- The inner half of a drone's rotor arm, between the central hub and a hand-operated coupling.
- All radii count from the aircraft's centre.
- Hub: seat bored 40.3 mm, from a shoulder at 36 out to 80. A 4 mm spring pin from above locks the tube at 42; it may pass the upper wall only.
- Coupling: a turned spigot, made to suit the tube's bore, is bonded in and stops the tube at 463.5. Two M3 screws enter from the sides at 450.
- A rubber seal slides on the outside at 255 or 400.
- Inside run two 3.4 mm leads and one of 2 mm.
- Load: 65 N upward at 840. The rotor should rise less than 10 mm, with the outer arm of the same section.
- Rain, 0 to 40 °C. 600 a year; low mass matters.

Bending at the hub's mouth decides this tube: 65 N × 760 mm = 49 N m. The seat fixes the outside at 40 mm, which leaves the wall and the alloy to choose.

Drawn 6061-T6 with a 0.8 mm wall has a section modulus of 947 mm³, so the stress is 52 MPa against a yield of about 276. The rotor rises 65 × 760³/(3 × 68,900 × 18,900) = 7 mm. The tube weighs 114 g. A 1.5 mm wall would add about 95 g to each for strength that isn't needed.

It is sawn to 427.5 mm, the distance between the two shoulders. A single 4.1 mm hole in the upper wall takes the spring pin and keeps it away from the leads. The two 3.2 mm holes for the side screws lie at mid-height, where lift causes almost no bending stress.

Anodising prepares the surface for the glue, and paint covers what shows. The outside is plain, so the rubber seal can slide.

The part in CadQuery (millimetres):

```python
"""Long stub tube. z = 0 is its inner end, at radius 36; z points outward and x points down."""

import cadquery as cq

BOND = 0.1  # glue line
TUBE_D, TUBE_WALL = 40, 0.8
COLLAR_R = 464
COLLAR_PLAY = 0.5
INNER_SCREW_R = 450
CROSS_HOLE = 3.2
SPIDER_SEAT = 36
LOCK_R = 42
LOCK_D = 4


def tube(d, wall, length, holes=()):
    """Each hole pierces one wall: its diameter, its place along the tube, and its angle from x."""
    pipe = cq.Workplane("XY").circle(d / 2).circle(d / 2 - wall).extrude(length)
    for size, z, angle in holes:
        drill = cq.Workplane("YZ", origin=(0, 0, z)).circle(size / 2).extrude(d)
        pipe = pipe.cut(drill.rotate((0, 0, 0), (0, 0, 1), angle))
    return pipe


def through(d, z, angle):
    return [(d, z, angle), (d, z, angle + 180)]


STUB_TUBE = (COLLAR_R - COLLAR_PLAY - SPIDER_SEAT, [(LOCK_D + BOND, LOCK_R - SPIDER_SEAT, 180), *through(CROSS_HOLE, INNER_SCREW_R - SPIDER_SEAT, 90)])

result = tube(TUBE_D, TUBE_WALL, *STUB_TUBE)
```
